- Closes the lower end of an evacuated RF capacitor, carries its fixed electrodes and serves as a terminal. Datum: outer face, z = 0, with z pointing into the vacuum.
- A copper collar, 60 mm outside and 58.4 mm bore, ends at z = 5 and is brazed on.
- Five nested cups with 0.4 mm floors and 16.0 mm centre holes stack from z = 8. They must run true to the plate's rim within 0.02 mm, since a jig holds that rim.
- A 22 mm cap, 3 mm thick, seals a 12 mm pump-out hole from outside. It seats at z = 3.5 and may not stand out past z = 0.
- Four M5 screws on a 45 mm circle enter 3.5 mm from z = 0 and clamp a flat RF strap.
- 120 A rms at 13.56 MHz; one atmosphere outside, under 1e-6 mbar inside.
- Two furnace runs, near 860 and 800 °C.
- 2,000 a year.

The plate must conduct, seal and centre, so it is oxygen-free copper, turned from bar. The rim, the spigot (58.35 mm) and the cups' pilot (15.98 mm) are cut in one chucking. That leaves 0.05 mm for filler at the collar and only 0.02 mm at the cups. The pilot is 2.3 mm high and takes all five floors, 2.0 mm together.

The M5 holes settle the thickness. A 4 mm thread needs a drilled hole about 6.1 mm deep with its point; in 8 mm of copper this leaves 1.9 mm against the vacuum. The brazed copper is soft, so these short threads are the plate's weak point.

A recess of 30 × 3.5 mm takes the cap with 0.5 mm to spare below the face and 4 mm around it, so the strap still lies flat.

The model, in FreeCAD:

```python
"""Fixed end plate."""

import FreeCAD as App
import Part
from FreeCAD import Vector
from math import radians, tan

BRAZE = 0.05  # play of a brazed seat, off the spigot
CENTRE = 0.02  # play of a brazed seat that sets the electrodes' gaps, off the spigot
EDGE = 0.3
POINT = 140  # drill point
PITCH = {3: 0.5, 5: 0.8}
RIM_R = 1
COLLAR_D = 60
COLLAR_T = 0.8
COLLAR_BORE = COLLAR_D - 2 * COLLAR_T
SPIGOT_D, SPIGOT_L = COLLAR_BORE - BRAZE, 3
BASE_RIM, RECESS_D, RECESS_H = 5, 30, 3.5
BASE_T = BASE_RIM + SPIGOT_L
PORT_D = 12
TERMINAL = 5
BASE_PCD = 45
TERMINAL_ANGLE = 45
TERMINAL_SINK = 6
BASE_TAP = 4
PILOT_D, PILOT_H = 16, 2.3


def barrel(d, z0, z1):
    """A round step or bore on the piece's axis."""
    return Part.makeCylinder(d / 2, z1 - z0, Vector(0, 0, z0))


def rims(part, *circles):
    """The round edges on the piece's axis, each given as (diameter, z)."""
    return [e for e in part.Edges if isinstance(e.Curve, Part.Circle) for d, z in circles
            if abs(2 * e.Curve.Radius - d) < 1e-3 and (e.Curve.Center - Vector(0, 0, z)).Length < 1e-3]


def drill_depth(size, tap):
    """Full-diameter depth of the hole under a tap."""
    return tap + 1.5 * PITCH[size] + 0.1


def cone(d):
    return d / 2 / tan(radians(POINT / 2))


def blind_thread(size, tap, sink):
    """The room of a countersunk, tapped blind hole under z = 0."""
    core, depth = size - PITCH[size], drill_depth(size, tap)
    sink_h = (sink - size) / 2
    tip = Part.makeCone(0, core / 2, cone(core), Vector(0, 0, -depth - cone(core)))
    return tip.multiFuse([
        barrel(core, -depth, -tap),
        barrel(size, -tap, -sink_h),
        Part.makeCone(size / 2, sink / 2, sink_h, Vector(0, 0, -sink_h)),
    ]).removeSplitter()


top = BASE_T + PILOT_H
hole = blind_thread(TERMINAL, BASE_TAP, TERMINAL_SINK)

plate = barrel(COLLAR_D, 0, BASE_RIM)
plate = plate.fuse(barrel(SPIGOT_D, BASE_RIM, BASE_T))
plate = plate.fuse(barrel(PILOT_D - CENTRE, BASE_T, top))
plate = plate.cut(barrel(RECESS_D, 0, RECESS_H))
plate = plate.cut(barrel(PORT_D, 0, top)).removeSplitter()
plate = plate.makeFillet(RIM_R, rims(plate, (COLLAR_D, 0)))
plate = plate.makeChamfer(EDGE, rims(plate, (RECESS_D, 0), (COLLAR_D, BASE_RIM), (SPIGOT_D, BASE_T),
                                     (PILOT_D - CENTRE, top)))

hole = hole.rotated(Vector(0, 0, 0), Vector(1, 0, 0), 180).translated(Vector(BASE_PCD / 2, 0, 0))
for i in range(4):
    plate = plate.cut(hole.rotated(Vector(0, 0, 0), Vector(0, 0, 1), TERMINAL_ANGLE + 90 * i))

result = plate
Part.show(result)
```
